Please design the small pinion of the fastest compound gear in a steering servo. It runs at up to 5,330 rpm, greased, on a fixed 1.98 mm ground pin.

Heights start at the bush face below it. The next gear on the same pin begins at 3.7. A brass wheel, 1.1 mm thick with a 3.3 mm bore, is fixed on the pinion from 0.2 to 1.3 and brings in 0.035 N m at stall. The pinion drives a brass wheel of 45 teeth, module 0.3, 20°, shift -0.35, whose teeth lie from 1.7 to 3.3 on an axis 8.43 mm away. The reduction is 45:11, and the tooth load is 21 N.

In assembly the gear is put in place first, and the pin is then pressed down through it from above. One per servo, 30,000 servos a year.

Eleven teeth of module 0.3 leave little metal around a 2 mm pin. With a shift of +0.35, which is what (17 - 11) / 17 asks to avoid undercut, the tip is 4.11 mm and the root 2.76 mm. Over the bore that leaves a rim of only 0.37 mm, so I choose 16MnCr5, case-hardened after hobbing.

The thin rim also decides the bore. The brass wheel is pressed on a 3.34 mm stub, 0.04 mm over its own bore, and squeezes the pinion inward by an estimated 0.016 mm. I therefore ream 2.02 mm, so that about 0.02 mm of running play remains.

The stub is hobbed along with the rest, and its topped teeth hold the wheel like a knurl. The length is 3.55 mm, which leaves a little float at both ends. The pin arrives from the toothed end, so that end has the larger chamfer, kept to 0.2 mm by the rim.

The model, in build123d:

```python
"""First pinion, drawn upside down: z = 0 is its toothed end, which in the servo is on top, 3.65 above the bush face."""

import math
from build123d import *

STAGE_2 = (0.3, 11, 45, 0.35, 0.03, 0.015)
PRESSURE_ANGLE = 20
FIRST_PIN_BORE = 2.02  # a larger reamer for the thin first pinion, whose bore closes when its wheel is pressed on
FIRST_L = 3.55
FIRST_STUB = 1.2
FIRST_BORE = 3.3
STUB_PRESS = 0.04
LEAD_IN = 0.15
TOOTH_END = 0.25


def turned(profile):
    """A solid of revolution about z from (radius, z) corners."""
    return Solid.revolve(Face(Wire.make_polygon([(r, 0, z) for r, z in profile])), 360, Axis.Z)


def tip_d(stage, wheel):
    module, pinion_teeth, wheel_teeth, shift, *_ = stage
    return module * (wheel_teeth + 2 - 2 * shift if wheel else pinion_teeth + 2 + 2 * shift)


def teeth(stage, wheel):
    """The outline of a stage's wheel or pinion, with a tooth on +x."""
    module, count, shift = stage[0], stage[2 if wheel else 1], stage[3] * (-1 if wheel else 1)
    angle, pitch_r, tip_r = math.radians(PRESSURE_ANGLE), module * count / 2, tip_d(stage, wheel) / 2
    base_r, root_r = pitch_r * math.cos(angle), tip_r - 2.25 * module
    thick = module * (math.pi / 2 + 2 * shift * math.tan(angle)) - stage[5 if wheel else 4]

    def flank(r, side):
        roll = math.acos(min(1, base_r / r))
        turn = thick / (2 * pitch_r) + math.tan(angle) - angle - math.tan(roll) + roll
        return Vector(r, 0).rotate(Axis.Z, side * math.degrees(turn))

    foot_r = max(base_r, root_r)
    radii = [foot_r, 0.6 * foot_r + 0.4 * tip_r, tip_r]
    tooth = [Edge.make_three_point_arc(*[flank(r, side) for r in radii]) for side in (-1, 1)]
    tooth.append(Edge.make_three_point_arc(flank(tip_r, -1), (tip_r, 0), flank(tip_r, 1)))
    if foot_r > root_r:
        tooth += [Edge.make_line(flank(root_r, side), flank(foot_r, side)) for side in (-1, 1)]
    tooth.append(Edge.make_line(flank(root_r, 1), flank(root_r, -1).rotate(Axis.Z, 360 / count)))
    face = Face(Wire([edge.rotate(Axis.Z, k * 360 / count) for k in range(count) for edge in tooth]))
    return face if face.normal_at().Z > 0 else -face


def bored(outside, bore, top=0.1, bottom=0.1):
    """Closes a blank's outline round a bore, with a chamfer at each end: the larger one leads its mate in."""
    z0, z1, r = outside[0][1], outside[-1][1], bore / 2
    return [*outside, (r + top, z1), (r, z1 - top), (r, z0 + bottom), (r + bottom, z0)]


def pinion_blank(stage, length, stub, stub_d):
    """The stub, on which the wheel is pressed, is at the top."""
    tip, seat = tip_d(stage, False) / 2, stub_d / 2
    return [(tip - TOOTH_END, 0), (tip, TOOTH_END), (tip, length - stub), (seat, length - stub), (seat, length - LEAD_IN), (seat - LEAD_IN / 2, length)]


FIRST_PINION = (STAGE_2, FIRST_L, FIRST_STUB, FIRST_BORE + STUB_PRESS)
THIN_MOUTH = 0.2
profile = bored(pinion_blank(*FIRST_PINION), FIRST_PIN_BORE, bottom=THIN_MOUTH)
stage = STAGE_2
wheel = False

with BuildPart() as gear:
    add(turned(profile))
    extrude(teeth(stage, wheel), max(z for _, z in profile), mode=Mode.INTERSECT)

result = gear.part
```
